Job: carry heat from five power devices into an earthed heat sink, and insulate those with live backs from it.

Positions in mm from the sink's rear end (y) and its base (z):
- The sink's face is 88 long and runs from z 2.5 to 33.6.
- Three transistors with live backs, 15.8 wide, z 4.3 to 25.3, at y 32, 49.3 and 79.5; 3.5 W each.
- Two devices in insulated packages, each on an M3 screw: (11.3, 13.75), 7.5 W, and (64.3, 19.25), 4 W.
- Spring clips touch the sink's face from z 28.3 up, and so are earthed. Below that they bend away from it over the transistors, and pass 1.3 from the top edge of their backs.
- Working voltage about 400 V; 2.5 of surface path from live metal to the sink.
- Beyond the sink's front end, 2 is free before a fan.
- Needed: 100,000 a year, placed by hand.

One pad behind all five devices is quicker to place than five, and cannot be left out under one of them. I use ceramic-filled silicone on glass cloth, 0.25 thick, cut on a steel-rule die. At 1.5 W/mK a transistor's metal back, about 220 mm², gives 0.8 K/W, so under 3 K at 3.5 W; the contact at the pad's two faces adds to that.

The outline follows the surface paths. The last transistor ends at y 87.4, only 0.6 from the sink's end, so the pad runs on to 89.5. The path is then 2.1 out and 1.5 back. At the bottom it hangs down to z 1, below the sink's face, for the same reason.

At the top it stops at z 27.2, under the clips. That is 1.9 above the packages, but the earthed clips are nearer, 1.3 from the top edge of the transistors' backs. So the 2.5 there needs a transistor whose metal ends at least 1.2 below its top edge. The usual outline allows as little as 0.5, so that has to be checked before one is chosen. Two 3.4 holes pass the screws.

The part in OpenSCAD (millimetres):

```openscad
// Thermal pad, drawn flat: x runs along the sink from its rear end (the brief's y), y up from its base (the brief's z).

$fn = 96;

M3_CLEAR = 3.4;
SINK_H = 33.6;
FIN_T = 1.2;
FIN_PITCH = 5.5;
FINS = 5;
FIN_GAPS = [for (i = [0 : FINS - 2]) SINK_H - FIN_T / 2 - FIN_PITCH * (i + 0.5)];
TO220_Z = FIN_GAPS[2];
BRIDGE_Z = FIN_GAPS[3];
MAINS_SINK_L = 88;
BRIDGE_Y = 11.3;
DIODE_Y = 64.3;
MAINS_HOLES = [[BRIDGE_Y, BRIDGE_Z], [DIODE_Y, TO220_Z]];
PAD_T = 0.25;
PAD_Z0 = 1;
PAD_Z1 = 27.2;
PAD_LAP = 1.5;
PAD_R = 1;

module pad() {
    translate([0, PAD_Z0])
        offset(r = PAD_R)
            offset(delta = -PAD_R)
                square([MAINS_SINK_L + PAD_LAP, PAD_Z1 - PAD_Z0]);
}

module holes() {
    for (p = MAINS_HOLES)
        translate(p)
            circle(d = M3_CLEAR);
}

linear_extrude(height = PAD_T)
    difference() {
        pad();
        holes();
    }
```
